- Pushes a stripper plate down to eject pipette tips; a spring then lifts pin and plate back.
- Datum: z 0 where the plate's top meets the cylinder block at rest.
- Plate: aluminium, 8 mm thick, M3 thread with a 3.4 mm relief in its upper 1.5 mm.
- Block: 4.2 mm bore up to z 25.5, then 6.4 mm up to z 47.
- Spring: 4.6 mm inside, 5.8 mm outside, stands at z 25.5 and is 22 mm long when fitted.
- A flat driving plate comes down from above. It must meet the pin at z 51.5 and stops at z 47.
- Load: 125 N in compression.
- 1200 a year.

The pin is a long shank with a head that does two things: the spring lifts it from below and the driving plate strikes it from above. Its top lies at z 51.5, so the last 4.5 mm of drive become ejection.

The shank is 4 mm, free in the 4.2 mm bore, and 125 N loads it to 10 MPa. The head is 6 mm across and 4 mm high, which takes 9 mm of 4 mm wire, or 2.25 diameters: within reach of a single heading blow. 304 heads well and needs only passivating.

The M3 thread is rolled and stops 1 mm short of the shoulder. With the plate's relief, the shoulder seats firmly, and the push goes through it at about 36 MPa and not through the thread. A 0.8 mm slot in the head takes a screwdriver.

The model, in build123d:

```python
"""Stripper pin."""

from build123d import *

EJECT = 4.5
BORE_L = 44
SEAL_PLATE_T = 3
PIN_D, PIN_L, PIN_HEAD_D, PIN_HEAD_H, PIN_THREAD = 4, BORE_L + SEAL_PLATE_T + EJECT, 6, 4, 6
ON_Z0 = (Align.CENTER, Align.CENTER, Align.MIN)
CUT = Mode.SUBTRACT


def rounds(d, z0, z1, at=((0, 0),), mode=Mode.ADD):
    with Locations(*at), Locations((0, 0, z0)):
        Cylinder(d / 2, z1 - z0, align=ON_Z0, mode=mode)


def slabs(w, d, z0, z1, at=((0, 0),), r=0, mode=Mode.ADD):
    with BuildSketch(Plane.XY.offset(z0), mode=Mode.PRIVATE) as plan, Locations(*at):
        RectangleRounded(w, d, r) if r else Rectangle(w, d)
    extrude(plan.sketch, z1 - z0, mode=mode)


with BuildPart() as pin:
    rounds(3, -PIN_THREAD, -1)
    rounds(2.68, -1, 0)
    rounds(PIN_D, 0, PIN_L)
    rounds(PIN_HEAD_D, PIN_L - PIN_HEAD_H, PIN_L)
    slabs(PIN_HEAD_D + 1, 0.8, PIN_L - 1.2, PIN_L, mode=CUT)

result = pin.part
```
